- Close the underside of a small valve cabinet on a pallet turner's mast, and let the hoses out.
- Datum: middle of the cabinet's rear face; x toward the operator, y away from the mast.
- Rear shell: aluminium sheet, 104 wide, with side flanges 32 deep.
- Removable cover: slides round the floor's edges; 104 wide inside, its front at y = 103.5.
- Hoses straight down: 19 mm at x 32.5, y 48; 12 mm at x 36.5, y 84; 12 mm at x -7.5, y 44. They move in use and must not chafe.
- Load: hose weight only.
- Wood dust outside, valves inside. Light weight counts.
- 40 a year.

With only hoses to carry, the floor is a flat laser-cut sheet. I use 1.5 mm aluminium 5052, which welds to the aluminium shell and weighs about 40 g.

It measures 103.6 x 103.3 mm. That leaves 0.2 mm to the cover at each side and at the front, so the cover slides over it and little dust gets in. The corners are rounded to 3 mm.

Bare sheet would cut into a moving hose, so each hole takes a rubber grommet: 25 mm for the large hose and 16 mm for the two small ones. At least 6 mm of sheet is left between any hole and the edge, and over 15 between the two holes on the operator's side, so the grommets' lips have room.

The part in CadQuery (millimetres):

```python
"""Cabinet floor, its top up and the mast toward +y: the brief's y is -y here."""

import cadquery as cq

MAST = (50, 40, 2.5)  # deep, wide, wall
MAST_SIDE = MAST[1] / 2
SHEET = 1.5
CABINET_X, CABINET_W, CABINET_D = -1.5, 104, 103.5
SLEEVE_HOLE, HEAD_HOLE, TURN_HOLE = (31, -68), (35, -104), (-9, -64)  # in the floor
LARGE_GROMMET = (25, 19)
SMALL_GROMMET = (16, 12)
FLOOR_HOLES = [(SLEEVE_HOLE, LARGE_GROMMET[0]), (HEAD_HOLE, SMALL_GROMMET[0]), (TURN_HOLE, SMALL_GROMMET[0])]


def in_cabinet(place):
    """A place given from the mast's axis, measured from the middle of the cabinet's back."""
    return (place[0] - CABINET_X, place[1] + MAST_SIDE)


floor = (
    cq.Workplane("XY")
    .center(0, -(CABINET_D - 0.2) / 2)
    .rect(CABINET_W - 0.4, CABINET_D - 0.2)
    .extrude(SHEET)
    .edges("|Z")
    .fillet(3)
)
for place, d in FLOOR_HOLES:
    floor = floor.cut(cq.Workplane("XY").moveTo(*in_cabinet(place)).circle(d / 2).extrude(SHEET))

result = floor
```
